Twenty-four million of these a year each carry 1 A from a plated backplane hole, 0.40 to 0.50 mm across in a board at least 2 mm thick, up to a receptacle spring that takes a blade 0.2 mm thick and at most 0.6 mm wide. With z = 0 at the board's face, the contact goes down into a plastic slot of 0.62 x 0.23 mm, open from z = 0.5 to a seat at 1.6, under a floor surface at 2.0; the spring rests at z = 4.0, needs 1.5 mm of wipe and must touch 0.8 mm or more after a ground tip at 7.5, while the nearest ground's shoulder begins 0.65 mm from this contact's centre. A tool clearing the blade by 0.1 mm a side seats it with 15 N, mating adds 0.7 N, and the die can't cut webs slimmer than 0.8 of the strip.

The receptacle sets the strip at 0.2 mm. Phosphor bronze gives both spring and conduction, and a reel-fed die with coining and plating suits 24 million.

- **Tail.** A solid pin wide enough for a 0.50 mm hole would stretch a 0.40 mm one by over 0.10 mm. Two 0.16 mm beams, the die's limit, bow round a 0.24 mm slot instead. The eye is 0.56 mm wide, so it grips every hole and still passes the plastic. Its edges are coined round to spare the copper.
- **Shank.** Barbs of 0.68 and 0.70 mm bite the slot's ends, the upper one beyond the lower one's furrow. A 0.06 mm dimple wedges the shank upright.
- **Shoulders** reach 0.2 mm a side, leaving 0.2 mm to the ground's. They stand 0.1 mm above the floor, where the tool presses with 15 / 0.04 = 375 MPa, below yield.
- **Blade.** It is 0.5 mm wide and ends at z = 6.4, 1.1 mm below the ground. Its tip is coined to a wedge, leaving about 2 mm of wipe.

CAD program (FreeCAD, mm):

```python
"""Signal contact."""

import FreeCAD as App
import Part
from FreeCAD import Vector
from math import cos, radians, sin, tan

FLOOR_UNDER = 0.5
LEDGE = 1.6
STRIP = 0.2
SIGNAL_W, SIGNAL_TOP = 0.5, 6.4
TIP_CUT, TIP_LEAD = 0.06, 0.2
COIN_LAND, COIN_ANGLE = 0.08, 10  # tip and pilot point are coined to a wedge from both faces
SHOULDER, SHOULDER_TOP = 0.2, 2.1  # each side of the blade; proud of the floor, for the seating tool
SHANK_W, BARB_PITCH, BARB_BACK = 0.58, 0.4, 0.02
LOWER_BARB_W, UPPER_BARB_W = 0.68, 0.7  # the upper one is wider, to bite beyond the furrow of the lower
DIMPLE_D, DIMPLE_H, DIMPLE_Z = 0.25, 0.06, 1.1  # wedges the shank upright against the back wall of its slot
TAIL, NECK_W, NECK_TOP = 1.7, 0.3, 0.3
POINT_W, POINT_L, POINT_R = 0.14, 0.25, 0.08
EYE_W, EYE_Z, EYE_R, EYE_FLANK = 0.56, -0.8, 1.5, 12  # as wide as the slimmest beams of a die need
BEAM_W, EYE_END_R = 0.16, 0.03  # two bowed beams round a slot that runs on until the tail clears the smallest hole
EYE_EDGE_R = 0.07  # the tail's edges are coined round, to spare the hole's copper
BLEND_R, EDGE_R = 0.4, 0.05
COIN_L = (STRIP - COIN_LAND) / 2 / tan(radians(COIN_ANGLE))
EYE_APEX = EYE_W / 2 - EYE_R + EYE_R / cos(radians(EYE_FLANK))  # where the straight flanks would meet
EYE_SLOPE = tan(radians(EYE_FLANK))


def symmetric(edge):
    """The corners of an outline, from those of its right half."""
    return edge + [(-x, *rest) for x, *rest in reversed(edge)]


def tail_edge():
    """One edge of the tail from the pilot point up to the neck: x, z and the radius at each corner."""
    nose = POINT_L - TAIL
    return [(POINT_W / 2, -TAIL, POINT_R), (EYE_APEX - (EYE_Z - nose) * EYE_SLOPE, nose, BLEND_R), (EYE_APEX, EYE_Z, EYE_R),
            (NECK_W / 2, EYE_Z + (EYE_APEX - NECK_W / 2) / EYE_SLOPE, BLEND_R), (NECK_W / 2, NECK_TOP, 0)]


def body_edge(blade_w, top):
    """The same edge from the neck up to the tip: barbed shank, shoulder and blade."""
    shoulder = blade_w / 2 + SHOULDER
    neck = [(NECK_W / 2, NECK_TOP, 0), (NECK_W / 2, FLOOR_UNDER, BLEND_R)]
    barbs = [point for w, z in ((LOWER_BARB_W, LEDGE - 2 * BARB_PITCH), (UPPER_BARB_W, LEDGE - BARB_PITCH))
             for point in ((w / 2, z, 0), (SHANK_W / 2, z + BARB_BACK, 0))]
    seat = [(SHANK_W / 2, LEDGE, EDGE_R), (shoulder, LEDGE, 0), (shoulder, SHOULDER_TOP, 0)]
    blade = [(blade_w / 2, SHOULDER_TOP, EDGE_R), (blade_w / 2, top - TIP_LEAD, BLEND_R), (blade_w / 2 - TIP_CUT, top, EDGE_R)]
    return neck + barbs + seat + blade


def eye_slot():
    """The slot between the beams, one beam inside the tail's edge: x, z and the radius at each corner."""
    x = EYE_APEX - BEAM_W / cos(radians(EYE_FLANK))
    return [(0, EYE_Z - x / EYE_SLOPE, EYE_END_R), (x, EYE_Z, EYE_R - BEAM_W),
            (0, EYE_Z + x / EYE_SLOPE, EYE_END_R), (-x, EYE_Z, EYE_R - BEAM_W)]


def rounded(corners):
    """A polygon with each corner rounded to its own radius."""
    points = [Vector(x, 0, z) for x, _z, _r in corners for z in (_z,)]
    bends = []
    for i, (_, _, r) in enumerate(corners):
        point = points[i]
        if not r:
            bends.append([point])
            continue
        back = (points[i - 1] - point).normalize()
        ahead = (points[(i + 1) % len(points)] - point).normalize()
        half = back.getAngle(ahead) / 2
        middle = (back + ahead).normalize() * (r / sin(half) - r)
        bends.append([point + back * (r / tan(half)), point + middle, point + ahead * (r / tan(half))])
    edges = []
    for bend, following in zip(bends, bends[1:] + bends[:1]):
        if len(bend) == 3:
            edges.append(Part.Arc(*bend).toShape())
        edges.append(Part.LineSegment(bend[-1], following[0]).toShape())
    return Part.Face(Part.Wire(edges))


def plate(corners, thickness):
    """A rounded outline as a plate, centred on the XZ plane."""
    return rounded(corners).translated(Vector(0, -thickness / 2, 0)).extrude(Vector(0, thickness, 0))


blade_w = SIGNAL_W
top = SIGNAL_TOP

# Tail with round edges, then the body above it
tail = plate(symmetric(tail_edge()), STRIP)
outline = [edge for edge in tail.Edges
           if edge.BoundBox.YLength < STRIP / 2 and edge.BoundBox.ZMin < NECK_TOP - 0.01]
piece = tail.makeFillet(EYE_EDGE_R, outline)
piece = piece.fuse(plate(symmetric(body_edge(blade_w, top)), STRIP)).removeSplitter()
piece = piece.cut(plate(eye_slot(), 2 * STRIP))

# Wedges at the pilot point and the tip
reach = blade_w + SHOULDER
profile = [Vector(-reach, y, z) for y, z in symmetric([(COIN_LAND / 2, -TAIL), (STRIP / 2, COIN_L - TAIL),
                                                       (STRIP / 2, top - COIN_L), (COIN_LAND / 2, top)])]
wedges = Part.Face(Part.makePolygon(profile + profile[:1])).extrude(Vector(2 * reach, 0, 0))
piece = piece.common(wedges).removeSplitter()

# Dimple on the front of the shank, and its hollow behind
dimple = Part.makeCone(DIMPLE_D / 2 + DIMPLE_H, DIMPLE_D / 2, DIMPLE_H,
                       Vector(0, -STRIP / 2, DIMPLE_Z), Vector(0, -1, 0))
result = piece.fuse(dimple).cut(dimple.translated(Vector(0, STRIP, 0))).removeSplitter()
Part.show(result)
```
